- The body of a hand controller for a desktop robot: the user holds it in both hands and steers with both thumbs.
- Datum: the middle of the circuit board that it carries; y away from the user.
- The board is 82 x 42 mm, with four M3 holes at 74 x 34 mm. It stands 3 mm above the plate on spacers.
- Two thumb sticks sit at (±21, -4). Plugs leave over the far edge, and nothing may block them.
- Palms and fingers hold the unit at the near corners, beside and below the sticks.
- It is also laid on the desk, and sometimes dropped.
- Skin contact: no sharp edges, no bare metal under the soldered pins.
- 1,000 a year, cheap and presentable without further work.

Bare solder pins face this plate, so it should insulate. I take 3 mm black acrylic. The laser leaves its edge polished, so it needs no finishing, and no mould has to be paid for.

The middle is a 96 x 46 mm rectangle with 10 mm corners, slightly larger than the board, which protects the board's edges. Two round lobes, 36 mm across, sit at (±41, -13) and give the hands something to hold outside and below the sticks. The plate is then 118 mm wide and 54 mm deep. Where lobes and rectangle meet, a 10 mm radius avoids the sharp inner corners at which acrylic cracks.

Four 3.4 mm holes match the board's, with at least 4 mm of material to the edge. The far edge is straight and low, so the plugs pass over it. Acrylic is brittle, and a hard drop can break it; as a flat cut part it is cheap to replace.

CAD program (CadQuery, mm):

```python
"""Grip plate."""

import math
import cadquery as cq

M3_CLEAR = 3.4
GRIP_T, GRIP_L, GRIP_W, GRIP_LOBE_D = 3, 96, 46, 36
GRIP_LOBE = (41, -13)
UNIT_SCREW_PITCH = (74, 34)


def in_lobe_corner(edge):
    """True for the upright edges where a lobe runs into the side of the plate."""
    c = edge.Center()
    on_lobe = abs(math.dist((abs(c.x), c.y), GRIP_LOBE) - GRIP_LOBE_D / 2) < 0.01
    return on_lobe and abs(c.x) < GRIP_L / 2 + 0.01


lobes = (
    cq.Workplane("XY")
    .pushPoints([GRIP_LOBE, (-GRIP_LOBE[0], GRIP_LOBE[1])])
    .circle(GRIP_LOBE_D / 2)
    .extrude(GRIP_T)
)

plate = (
    cq.Workplane("XY")
    .rect(GRIP_L, GRIP_W)
    .extrude(GRIP_T)
    .edges("|Z")
    .fillet(10)
    .union(lobes)
    .edges("|Z")
    .filter(in_lobe_corner)
    .fillet(10)
    .faces(">Z")
    .workplane(origin=(0, 0, 0))
    .rarray(*UNIT_SCREW_PITCH, 2, 2)
    .hole(M3_CLEAR)
)

result = plate
```
